Hanging in plain view between a ceiling joint and a fan's motor, this part carries 360 N and 3.2 N·m, and lets three 2.1 mm leads pass down inside, through a flanged rubber bush that is pressed 2.5 mm deep into its top and bored 18 mm. Heights are from the lower of two parallel 6 mm cross pins: the motor's coupling has a 27.4 mm bore whose floor is at -10 mm and whose mouth is at +22 mm, the upper pin is at +73.5 mm in a hanger ball bored 27.5 mm, the ball's flat top is at +83 mm, and a control box lies at +103 mm. An earth lead must be connected above the ball, on a side square to the pins; both pins must always go in, whatever the tolerances, and 50,000 sets are built a year.

Both bores suit 3/4 inch pipe, which is sold everywhere and needs only sawing, drilling, deburring and one tapped hole. The part is S235 pipe, 26.9 mm across with a 2.5 mm wall, polished and chrome plated. Its 21.9 mm bore passes the three leads easily, and so does the bush, which keeps them off the sawn rim. Both ends and all holes are deburred inside, so that no edge cuts the leads as they are drawn through.

It is 102 mm long. The lower end stops 9 mm below the pin and so 1 mm clear of the coupling's floor: if it touched, the holes might not line up. The pin holes are 6.1 mm. Below the lower pin, four shear faces of about 6 × 2.5 mm carry the load, 360 / 60 = 6 MPa.

The upper end stands 10 mm above the ball. That leaves room for an M4 tapped hole, 5 mm above the ball's flat, where the earth screw can be reached.

The part in OpenSCAD (millimetres):

```openscad
/*
Downrod, upright, with z = 0 at its lower end, 9 mm below the lower pin.

BALL_Z (the ball's flat top), ROD_Z, CLEVIS_Z (the lower pin) and ROD_EARTH_Z are levels in the whole fan;
less CLEVIS_Z, they are the brief's heights.
*/

$fn = 96;

BALL_Z = 331;
// 3/4 inch pipe, DN 20 to EN 10255: 26.5 to 27.3 across
ROD_D = 26.9;
ROD_WALL = 2.5;
ROD_L = 102;
ROD_Z = 239;
PIN_HOLE = 6.1;
BALL_PIN_DROP = 9.5;
CLEVIS_Z = 248;
ROD_EARTH_Z = 336;

ROD_PINS = [CLEVIS_Z - ROD_Z, BALL_Z - BALL_PIN_DROP - ROD_Z];

module rod() {
    linear_extrude(ROD_L)
        difference() {
            circle(d = ROD_D);
            circle(r = ROD_D / 2 - ROD_WALL);
        }
}

module pins() {
    for (z = ROD_PINS)
        translate([0, 0, z])
            rotate([90, 0, 0])
                cylinder(h = 2 * ROD_D, d = PIN_HOLE, center = true);
}

// M4 for the earth lead
module earth() {
    translate([0, 0, ROD_EARTH_Z - ROD_Z])
        rotate([0, -90, 0])
            cylinder(h = ROD_D, r = 2);
}

difference() {
    rod();
    pins();
    earth();
}
```
